- Sits between a wooden propeller and the nut that holds it on a drone's motor.
- The propeller's hub is beech, 26 mm across and 10 mm thick.
- The motor's M6 stud stands 24 mm above the face on which the hub rests.
- The nut is an M6 lock nut, 10 mm across flats and up to 8 mm high.
- Room for thickness: 6 mm, so that the nut still fills its thread.
- The nut pulls with about 500 N, enough to drive the propeller by friction at 0.4 N m.
- It turns at up to 7,500 rpm, outdoors.
- 1,600 a year, eight per aircraft.

Beech dents under a small nut. The nut's bearing face is chamfered to a circle of about 9 mm, so the nut alone bears on about 33 mm², and 500 N would press with 15 MPa. A 20 mm washer spreads the load over 284 mm² and brings it down to 1.8 MPa, while staying inside the 26 mm hub.

At 7,500 rpm the piece must be balanced, so it is round everywhere and turned from 6061 bar, then anodised. The 6.2 mm bore centres it on the stud.

It is 3 mm thick. The rim is a 1 mm cylinder, and above it a cone narrows to 12 mm, just wider than the nut's 11.5 mm corners. The metal is thick under the nut, where it bends most, and light at the edge. Hub, washer and nut take up at most 21 of the stud's 24 mm, so the lock nut's insert is fully on the thread.

CAD program (FreeCAD, mm):

```python
"""Prop washer."""

import FreeCAD as App
import Part
from FreeCAD import Vector

M6 = 6
PROP_WASHER_D, PROP_WASHER_TOP, PROP_WASHER_H = 20, 12, 3


def step(diameter, start, end):
    return Part.makeCylinder(diameter / 2, end - start, Vector(0, 0, start))


washer = step(PROP_WASHER_D, 0, 1)
washer = washer.fuse(
    Part.makeCone(PROP_WASHER_D / 2, PROP_WASHER_TOP / 2, PROP_WASHER_H - 1, Vector(0, 0, 1))
)
washer = washer.cut(step(M6 + 0.2, -1, PROP_WASHER_H + 1)).removeSplitter()

result = washer
Part.show(result)
```
